This is the moving half of a drone arm's hinge, 600 a year: it folds down 90 degrees, and straight it butts on a fixed half at x = 0 (x outward on the arm's axis, z up). The fixed half has a 4 mm pin along y at x 7, z -9.2, in ears 10.6 mm apart that reach x 13, and two horns outside y ±10, above z 6 and 4 mm long; a friction stack 12 mm across fills y -4.5 to -0.65 on the pin, its last 1 mm a bonded washer, with another washer at the far ear. Between the stack's disc springs and its washer, at y -3.15 to -1.65, lies a pressure plate, whose square tail, 12 mm wide, reaches back to x 0.1 and stays with the fixed half as the arm folds. A 25 mm tube starts at x 17, keyed by a 2.5 mm dowel at x 19.5 on the -y side; leads need a lined 12.7 mm way at z 6, with room at the butt face for the liner's head, 15.9 mm across and 3.5 mm thick; a nut of 33.4 mm bore, its lip bored 29.2 mm, pulls inward at x 14.5 with 550 N and slides out 27 mm to a 4 mm ring; rotor thrust is 33 N upward at x 314.

Most of the neighbours are round and share one axis, so I turn and bore the part from 6061-T6 in one chucking, then mill the hinge. A 33.3 mm barrel guides the nut, and its step to a 29 mm stem at x 14.5 takes the lip's pull. The stem runs to x 48, which gives the lip its travel, the ring its 27.5 mm seat and the tube 31 mm of bond in a 25.1 mm bore. At the ring's seat, the stem's thinnest wall, thrust makes 33 N x 270 mm = 8.9 N m, about 14 MPa.

The tongue is 10 mm wide, and cut back on one side round the pin to make room for the friction stack. Cups 12.2 mm across hold the washers and leave a 4.9 mm web on the pin. The pin's hole is 4.1 mm, so the butt faces can close. Flanks at y ±9.85 leave each horn 0.15 mm and limit roll. A flat 7 mm below the pin, as far as the butt face is from it, stops the arm at 90 degrees.

The model, in FreeCAD:

```python
"""Tube socket. The moving half: a tongue on the hinge pin, two flanks for the root's horns, the shoulder that the sleeve pulls on, and the seat of the arm tube."""

import math
import FreeCAD as App
import Part
from FreeCAD import Vector

LEAD_IN = 0.4
PIN_PRESS = 0.02  # a pin's hole is reamed this much under, and its m6 adds 0.008
SLEEVE_BORE = 33.4
SLEEVE_PLAY = 0.1
LIP_T = 2.5
RING_L = 4
RING_SEAT_D = 27.5
BARREL_D = SLEEVE_BORE - SLEEVE_PLAY
PIVOT_X = 7
PIVOT_Z = -9.2
PIN_L = 12
PIN_BORE = 4.1
PIN_SEAT = 2.2
EAR_GAP = 10.6
TONGUE_W = 10
TONGUE_R = 8
NOTCH_L = 13.3
NOTCH_Z = -1.8
NOTCH_R = 2.2
LAND_Z = PIVOT_Z - PIVOT_X  # a flat under the socket, which meets the root's face when the arm is folded
HORN_Y = 10
HORN_L = 4
HORN_PLAY = 0.15
HORN_ROOM_Z = 2.3
WASHER_T = 1
CUP_D = 12.2
CUP_DEPTH = 0.7
BOND_LINE = 0.05
BRAKE_T = 1.5
DISC_T, DISC_CONE, DISC_SQUEEZE = 0.6, 0.4, 0.25  # a nested pair gives 890 N: 1.9 N m of drag at a dry friction of 0.25, against the arm's 1.1
SOCKET_BARREL_L, SOCKET_STEM_D, SOCKET_FLOOR = 14.5, 29, 17
TUBE_DOWEL_D = 2.5
TUBE_DOWEL_L = 6
TUBE_DOWEL_X = 2.5
WIRE_WAY_D, WIRE_WAY_Z, WIRE_WAY_EDGE = 12.7, 6, 0.3
LINER_SEAT = (16, 3.7)
SLEEVE_TRAVEL = 27  # outward to the stop ring, where the hinge is free
RING_X = SOCKET_BARREL_L + LIP_T + SLEEVE_TRAVEL
SOCKET_L = RING_X + RING_L
TUBE_SEAT = 25.1
X, Y, Z = Vector(1, 0, 0), Vector(0, 1, 0), Vector(0, 0, 1)


def outline(points, z=0):
    points = [Vector(x, y, z) for x, y in points]
    return Part.Face(Part.makePolygon(points + points[:1]))


PIN_END_Y = EAR_GAP / 2 + PIN_SEAT
DISCS_Y = PIN_END_Y - PIN_L + 2 * DISC_T + DISC_CONE - DISC_SQUEEZE  # where the springs' rim bears on the pressure plate
WEB_Y = (DISCS_Y + BRAKE_T + WASHER_T, TONGUE_W / 2 - CUP_DEPTH - BOND_LINE)  # the floors of the tongue's two cups; the washer at the far ear centres the socket
BRAKE_ROOM_Y, BRAKE_ROOM_R = WEB_Y[0] - CUP_DEPTH, NOTCH_L - PIVOT_X


def across(d, depth, y):
    """On the hinge's axis, looking in from the side that the pin comes from."""
    return Part.makeCylinder(d / 2, depth, Vector(PIVOT_X, y, PIVOT_Z), Y)


def wire_way(seat, depth):
    """With a seat for its liner's head, which keeps that from bearing when the butt faces close."""
    start = Vector(0, 0, WIRE_WAY_Z)
    return [
        Part.makeCylinder(WIRE_WAY_D / 2, depth, start, X),
        Part.makeCylinder(seat[0] / 2, seat[1], start, X),
        Part.makeCone(seat[0] / 2 + WIRE_WAY_EDGE, seat[0] / 2, WIRE_WAY_EDGE, start, X),
    ]


SOCKET_STEM = [(SOCKET_L, RING_SEAT_D / 2 - 0.3), (SOCKET_L - 0.3, RING_SEAT_D / 2), (RING_X, RING_SEAT_D / 2), (RING_X, SOCKET_STEM_D / 2), (SOCKET_BARREL_L, SOCKET_STEM_D / 2)]
SOCKET_BARREL = [(SOCKET_BARREL_L, BARREL_D / 2 - 0.3), (SOCKET_BARREL_L - 0.3, BARREL_D / 2), (0, BARREL_D / 2)]
SOCKET_INSIDE = [(SOCKET_L, TUBE_SEAT / 2 + LEAD_IN), (SOCKET_L - LEAD_IN, TUBE_SEAT / 2), (SOCKET_FLOOR, TUBE_SEAT / 2), (SOCKET_FLOOR, 0)]
HORN_ROOM_Y, HORN_ROOM_L = HORN_Y - HORN_PLAY, HORN_L + 0.5


def notches(y, z, length):
    """Room on each side beyond y, and from z away from the axis: below for the root's ears, above for its horns."""
    rooms = []
    for k in (-1, 1):
        corner = Vector(0, k * (y + BARREL_D / 2) - BARREL_D / 2, z + math.copysign(BARREL_D / 2, z) - BARREL_D / 2)
        box = Part.makeBox(length, BARREL_D, BARREL_D, corner)
        rooms.append(box.makeFillet(NOTCH_R, [e for e in box.Edges if e.BoundBox.XLength > length / 2]))
    return rooms


def brake_room():
    """Open toward the butt face and the land, since the pressure plate's tail stays with the root."""
    corner = Vector(PIVOT_X + BRAKE_ROOM_R, BRAKE_ROOM_Y, PIVOT_Z + BRAKE_ROOM_R)
    box = Part.makeBox(BARREL_D, BARREL_D, BARREL_D, corner - Vector(BARREL_D, BARREL_D, BARREL_D))
    edges = [e for e in box.Edges if e.CenterOfMass.x > PIVOT_X and e.CenterOfMass.z > PIVOT_Z]
    return box.makeFillet(BRAKE_ROOM_R, edges)


def land():
    y, top = -TONGUE_W, LAND_Z + TONGUE_R
    start, end = Vector(0, y, top), Vector(TONGUE_R, y, LAND_Z)
    middle = Vector(TONGUE_R * (1 - math.sqrt(0.5)), y, top - TONGUE_R * math.sqrt(0.5))
    arc = Part.Arc(start, middle, end).toShape()
    rest = Part.makePolygon([
        end,
        Vector(SOCKET_L, y, LAND_Z),
        Vector(SOCKET_L, y, LAND_Z - TONGUE_R),
        Vector(-TONGUE_R, y, LAND_Z - TONGUE_R),
        Vector(-TONGUE_R, y, top),
        start,
    ])
    return Part.Face(Part.Wire([arc] + rest.Edges)).extrude(Y * (2 * TONGUE_W))


socket = outline(SOCKET_STEM + SOCKET_BARREL + [(0, 0)] + SOCKET_INSIDE[::-1]).revolve(Vector(0, 0, 0), X, 360)

cuts = notches(TONGUE_W / 2, NOTCH_Z, NOTCH_L) + notches(HORN_ROOM_Y, HORN_ROOM_Z, HORN_ROOM_L)
for k in (-1, 1):
    lead_in = [(0, k * (HORN_ROOM_Y - LEAD_IN)), (LEAD_IN, k * HORN_ROOM_Y), (0, k * HORN_ROOM_Y)]
    cuts.append(outline(lead_in, HORN_ROOM_Z + NOTCH_R).extrude(Z * BARREL_D))
cuts.append(land())
cuts += wire_way(LINER_SEAT, SOCKET_FLOOR)
cuts.append(brake_room())
cuts.append(across(PIN_BORE, BARREL_D, BRAKE_ROOM_Y))
cuts.append(across(CUP_D, CUP_DEPTH, BRAKE_ROOM_Y))
cuts.append(across(CUP_D, BARREL_D, WEB_Y[1]))
dowel_start = Vector(SOCKET_FLOOR + TUBE_DOWEL_X, -SOCKET_STEM_D / 2 - TUBE_DOWEL_L / 2, 0)
cuts.append(Part.makeCylinder((TUBE_DOWEL_D - PIN_PRESS) / 2, TUBE_DOWEL_L, dowel_start, Y))

for tool in cuts:
    socket = socket.cut(tool).removeSplitter()

result = socket
Part.show(result)
```
